A steel pry bar needs something to hold at its handle end. Measure from the steel's shoulder toward the butt. At 0 the steel is 28 mm wide and 13 mm thick; by 14 mm it has narrowed to 19 × 8 mm, and it ends at 146 mm. From 54 to 68 mm one edge steps out by 4 mm and stays out. Four 6 mm holes pass through its thickness at 37, 67, 97 and 127 mm. Gloved, oily hands press on the edges with up to 1,190 N, spread over some 90 mm, and may pull lengthwise with 500 N. The 1.45 kg tool must also hang by this end from a 5 mm hook. We need 20,000 a year.

I mould TPE straight over the steel, so nothing has to be glued or pressed on. Plastic fills the four holes and keys the grip: 500 N over eight shear faces of 28 mm² is 2.2 MPa. A hard push puts 1,190 / (90 × 8) = 1.7 MPa on the steel's edge.

The body is 161 mm long, 30 mm wide and 18 mm thick. It swells 4 mm along one edge where the steel does, which keeps the side wall there at 4 to 5.5 mm. Three flutes in each face, 1.4 mm deep, give oily gloves a hold and leave 3.6 mm over the steel.

The hook goes through a 7 × 13 mm eye behind the end of the steel, tapered both ways from the middle so that the mould opens. The outline has 5° of draft, and a small flat on the butt takes the gate.

The part in FreeCAD (millimetres):

```python
"""Grip. The steel's shoulder is at x = -238 and the butt lies toward -x; z = 0 is the middle of the thickness."""

import math

import FreeCAD as App
import Part
from FreeCAD import Vector

DRAFT, FORGE_R = 5, 3
BAR_W, BAR_T = 23, 10
TAPER_X = -125
MOUTH_X, FLARE_X, FLARE_W, FLARE_T = -238, -218, 28, 13
TANG_X, TANG_END, TANG_W, TANG_T = -252, -384, 19, 8
KEYS, KEY_X, KEY_PITCH, KEY_D = 4, -320, 30, 6  # holes in the tang that the grip is moulded through
SWELL_FROM, SWELL_TO, SWELL_END, SWELL = -292, -306, -384, 4
BUTT_X, GRIP_W, BUTT_W, GRIP_T, MOUTH_T, GRIP_R, BUTT_R = -399, 30, 26, 18, 16, 6, 12
FLUTE_FROM, FLUTE_TO, FLUTE_PITCH, FLUTE_R, FLUTE_DEPTH = -377, -254, 6.5, 3.5, 1.4
EYE_X, EYE_L, EYE_W = -390, 7, 13
GATE_W, GATE_T = 4, 2.8  # flat land on the butt where the gate is cut off


def outline(corners, z=0):
    """The edges at height z, drawn in by the draft, with each corner rounded to its own radius.

    The corners run counterclockwise.
    """
    inset = z * math.tan(math.radians(DRAFT))
    points = [Vector(x, y, z) for x, y, _ in corners]
    arcs = []
    for i, (_, _, radius) in enumerate(corners):
        back = (points[i - 1] - points[i]).normalize()
        ahead = (points[(i + 1) % len(points)] - points[i]).normalize()
        middle = (back + ahead).normalize()
        half = back.getAngle(ahead) / 2
        shift = inset if ahead.cross(back).z > 0 else -inset  # hollow corners grow as the others shrink
        corner = points[i] + middle * (shift / math.sin(half))
        if radius:
            radius -= shift
        reach = radius / math.tan(half)
        arcs.append((corner + back * reach, corner + middle * (radius / math.sin(half) - radius), corner + ahead * reach))
    edges = []
    for i, (start, middle, end) in enumerate(arcs):
        if corners[i][2]:
            edges.append(Part.Arc(start, middle, end).toShape())
        edges.append(Part.makeLine(end, arcs[(i + 1) % len(arcs)][0]))
    return edges


def other_side(corners):
    return [(x, -y, radius) for x, y, radius in reversed(corners)]


def drafted_half(plan):
    """The plan, drafted upward from the parting."""
    foot, top = outline(plan), outline(plan, GRIP_T)
    faces = [Part.Face(Part.Wire(foot)), Part.Face(Part.Wire(top))]
    for low, high in zip(foot, top):
        a, b = [v.Point for v in low.Vertexes]
        d, c = [v.Point for v in high.Vertexes]
        if isinstance(low.Curve, Part.Circle):
            angle = math.degrees(low.LastParameter - low.FirstParameter)
            faces.append(Part.makeLine(a, d).revolve(low.Curve.Center, low.Curve.Axis, angle))
        else:
            faces.append(Part.Face(Part.makePolygon([a, b, c, d, a])))
    return Part.Solid(Part.Shell(faces))


def drafted_body(plan, side, radius, square_ends=()):
    """The plan, drafted both ways from the parting and cut to the side view; edges round but for the ends at these x."""
    side_view = Part.Face(Part.Wire(outline(side))).rotated(Vector(0, 0, 0), Vector(1, 0, 0), 90)
    side_view = side_view.translated(Vector(0, -GRIP_W, 0)).extrude(Vector(0, 2 * GRIP_W, 0))
    half = drafted_half(plan)
    body = half.fuse(half.mirror(Vector(0, 0, 0), Vector(0, 0, 1))).common(side_view)
    flats = [f for f in body.Faces if abs(f.normalAt(*f.Surface.parameter(f.CenterOfMass)).z) > 0.5]
    edges = [e for f in flats for e in f.Edges]
    rim = [e for e in edges if sum(e.isSame(other) for other in edges) == 1]
    rounded = [e for e in rim if all(abs(e.CenterOfMass.x - x) > 1 for x in square_ends)]
    return body.makeFillet(radius, rounded)


def keyed_forging():
    """The tang and the bar's flared end, which the grip is moulded around."""
    edge = [(TAPER_X, BAR_W / 2, 0), (FLARE_X, BAR_W / 2, 60), (MOUTH_X, FLARE_W / 2, 8), (TANG_X, TANG_W / 2, 15)]
    swell = -TANG_W / 2 - SWELL
    tang = [(TANG_END, TANG_W / 2, 4), (TANG_END, swell, 4), (SWELL_TO, swell, 15), (SWELL_FROM, -TANG_W / 2, 15)]
    bar = [(TAPER_X + 1, BAR_T / 2, 0), (FLARE_X, BAR_T / 2, 100), (MOUTH_X, FLARE_T / 2, 15),
           (TANG_X, TANG_T / 2, 20), (TANG_END - 1, TANG_T / 2, 0)]
    forging = drafted_body(edge + tang + other_side(edge), bar + other_side(bar), FORGE_R, square_ends=[TAPER_X])
    for i in range(KEYS):
        x = KEY_X + (i - (KEYS - 1) / 2) * KEY_PITCH
        forging = forging.cut(Part.makeCylinder(KEY_D / 2, 2 * GRIP_T, Vector(x, 0, -GRIP_T)))
    return forging


def grip_form():
    """The grip as the mould shapes it, with the tang's room still full."""
    swell = -GRIP_W / 2 - SWELL
    plan = [(MOUTH_X, GRIP_W / 2, 0), (SWELL_TO, GRIP_W / 2, 500), (BUTT_X, BUTT_W / 2, BUTT_R), (BUTT_X, -BUTT_W / 2 + 3, BUTT_R),
            (SWELL_END, swell + 1, BUTT_R), (SWELL_TO, swell, 20), (SWELL_FROM, -GRIP_W / 2, 15), (MOUTH_X, -GRIP_W / 2, 0)]
    top = [(MOUTH_X + 1, MOUTH_T / 2, 0), (FLUTE_TO, GRIP_T / 2, 100), (FLUTE_FROM, GRIP_T / 2, 80), (BUTT_X - 1, GRIP_R + 1, 0)]
    mid = FLUTE_R * math.sqrt(0.5)
    tail, head = Vector(FLUTE_FROM - FLUTE_R, 0, 0), Vector(FLUTE_TO + FLUTE_R, 0, 0)
    tail_top, head_top = Vector(FLUTE_FROM, FLUTE_R, 0), Vector(FLUTE_TO, FLUTE_R, 0)
    profile = Part.Wire([
        Part.Arc(tail, Vector(FLUTE_FROM - mid, mid, 0), tail_top).toShape(),
        Part.makeLine(tail_top, head_top),
        Part.Arc(head_top, Vector(FLUTE_TO + mid, mid, 0), head).toShape(),
        Part.makeLine(head, tail),
    ])
    flute = Part.Face(profile).revolve(Vector(0, 0, 0), Vector(1, 0, 0), 360)
    form = drafted_body(plan, top + other_side(top), GRIP_R, square_ends=[MOUTH_X])
    form = form.fuse(Part.makeBox(2, GATE_W, GATE_T, Vector(BUTT_X, -GATE_W / 2, -GATE_T / 2)))
    # three flutes in each face
    for side in (1, -1):
        for y in (-FLUTE_PITCH, 0, FLUTE_PITCH):
            form = form.cut(flute.translated(Vector(0, y, side * (GRIP_T / 2 + FLUTE_R - FLUTE_DEPTH))))
    # hanging hole
    small, straight = EYE_L / 2, (EYE_W - EYE_L) / 2
    large = small + GRIP_T * math.tan(math.radians(2))
    end = Part.makeCone(small, large, GRIP_T, Vector(EYE_X, straight, 0), Vector(0, 0, 1), 180)
    section = Part.makePolygon([
        Vector(EYE_X - small, -straight, 0),
        Vector(EYE_X + small, -straight, 0),
        Vector(EYE_X + large, -straight, GRIP_T),
        Vector(EYE_X - large, -straight, GRIP_T),
        Vector(EYE_X - small, -straight, 0),
    ])
    middle = Part.Face(section).extrude(Vector(0, 2 * straight, 0))
    eye = middle.multiFuse([end, end.mirror(Vector(0, 0, 0), Vector(0, 1, 0))])
    return form.cut(eye).cut(eye.mirror(Vector(0, 0, 0), Vector(0, 0, 1)))


result = grip_form().cut(keyed_forging())
Part.show(result)
```
